- Keeps the two side plates of a robot's thigh parallel, 44 apart, so that they bend as one frame.
- Two M6 screws, 36 apart, pass from plate to plate through it. A 6 mm pin midway between them lines the plates up.
- Used in two places. In the upper one the screws lie fore and aft, with turning parts 27 above and 26 below the centre.
- In the lower one the screws lie one above the other, and a moving link comes within 12.5 of the centreline.
- Load: the clamping force of both screws, about 14 kN each, and shear as the plates try to slide.
- 200 a year.

Length is what matters here: both ends must be square and 44 apart, or the plates are pulled out of true. I mill it from 7075-T6.

The metal belongs round the screws, so each end is a 20 mm round and the middle draws in to 12. That makes it 56 long and 20 wide. Beside the moving link it leaves 12.5 − 10 = 2.5 mm.

The two rounds less their holes have 560 mm², so 28 kN presses them with 50 MPa, a tenth of yield.

The screw holes are 6.6, plain clearance. The middle hole is reamed to 6.05, so the pin slides through and finds its fit in the plates. With that symmetry the piece works either way up and in both places.

The part in build123d (millimetres):

```python
"""Thigh spacer."""

import math
from build123d import *

LEAD_IN = 0.5
CLEARANCE = {2: 2.4, 2.5: 2.9, 3: 3.4, 4: 4.5, 5: 5.5, 6: 6.6, 8: 9}
PX = (1, 0, 0)
NX = (-1, 0, 0)
PY = (0, 1, 0)
PZ = (0, 0, 1)
CUT = Mode.SUBTRACT


def polar(r, angle, u=0, v=0):
    return (u + r * math.cos(math.radians(angle)), v + r * math.sin(math.radians(angle)))


THIGH_GAP = 22
SPACER = (20, 56)
SPACER_PITCH = 36
SPACER_PIN = (6, 60)
HOLES = []  # every hole drilled: (mouth, way in, diameter, depth, kind)


def contour(corners):
    """A closed wire through corners (u, v) or (u, v, radius)."""
    points, turns = [Vector(c[0], c[1]) for c in corners], []
    for k, (corner, p) in enumerate(zip(corners, points)):
        a, b = (points[k - 1] - p).normalized(), (points[(k + 1) % len(points)] - p).normalized()
        r, half = corner[2] if len(corner) > 2 else 0, math.acos(a.dot(b)) / 2
        turns.append((p + a * (r / math.tan(half)), p + (a + b).normalized() * (r / math.sin(half) - r), p + b * (r / math.tan(half))) if r else (p,))
    return joined(turns)


def joined(turns):
    edges = []
    for turn, following in zip(turns, turns[1:] + turns[:1]):
        if len(turn) == 3:
            edges.append(Edge.make_three_point_arc(*turn))
        if (following[0] - turn[-1]).length > 1e-6:
            edges.append(Edge.make_line(turn[-1], following[0]))
    return Wire(edges)


def outline(*corners):
    return Face(contour(corners))


def wrapped(*circles):
    """The outline that a belt takes round circles (u, v, radius), counter-clockwise; a negative radius is a hollow."""
    normals, turns = [], []
    for a, b in zip(circles, circles[1:] + circles[:1]):
        normals.append(math.degrees(math.atan2(b[1] - a[1], b[0] - a[0]) - math.acos((a[2] - b[2]) / math.dist(a[:2], b[:2]))))
    for k, (u, v, r) in enumerate(circles):
        sweep = (normals[k] - normals[k - 1]) % 360 - 360 * (r < 0)
        turns.append(tuple(Vector(*polar(r, normals[k - 1] + sweep * f, u, v)) for f in (0, 0.5, 1)))
    return Face(joined(turns))


def pad(axis, sketches, a, b, mode=Mode.ADD):
    """Extrudes sketches from a to b along an axis. They lie in (y, z) for x, (x, z) for y and (x, y) for z."""
    plane, way = {"x": (Plane.YZ.offset(a), PX), "y": (Plane.XZ.offset(-a), PY), "z": (Plane.XY.offset(a), PZ)}[axis]
    faces = [plane * s for s in (sketches if isinstance(sketches, list) else [sketches])]
    extrude(Sketch(faces), amount=b - a, dir=way, mode=mode)


def drill(mouths, way, d, depth, kind="drill"):
    """Holes from the mouths along way. kind: drill, through, flat (a counterbore), tap, tap through; ream, ream blind and bore have a lead-in."""
    way = Vector(way)
    mouth = [(d / 2 + LEAD_IN, 0), (d / 2, LEAD_IN)] if kind.startswith(("ream", "bore")) else [(d / 2, 0)]
    hole = Solid.revolve(Plane.XZ * outline((0, 0), *mouth, (d / 2, depth), (0, depth)), 360, Axis.Z)
    HOLES.extend((Vector(p), way, d, depth, kind) for p in mouths)
    add([hole.moved(Plane(p, z_dir=way).location) for p in mouths], mode=CUT)


with BuildPart() as spacer:
    pad("x", wrapped((SPACER_PITCH / 2, 0, SPACER[0] / 2), (0, 24, -18), (-SPACER_PITCH / 2, 0, SPACER[0] / 2), (0, -24, -18)), -THIGH_GAP, THIGH_GAP)
    drill([(THIGH_GAP, 0, 0)], NX, SPACER_PIN[0] + 0.05, 2 * THIGH_GAP, "ream")
    drill([(THIGH_GAP, k * SPACER_PITCH, 0) for k in (-0.5, 0.5)], NX, CLEARANCE[6], 2 * THIGH_GAP, "through")

result = spacer.part
```
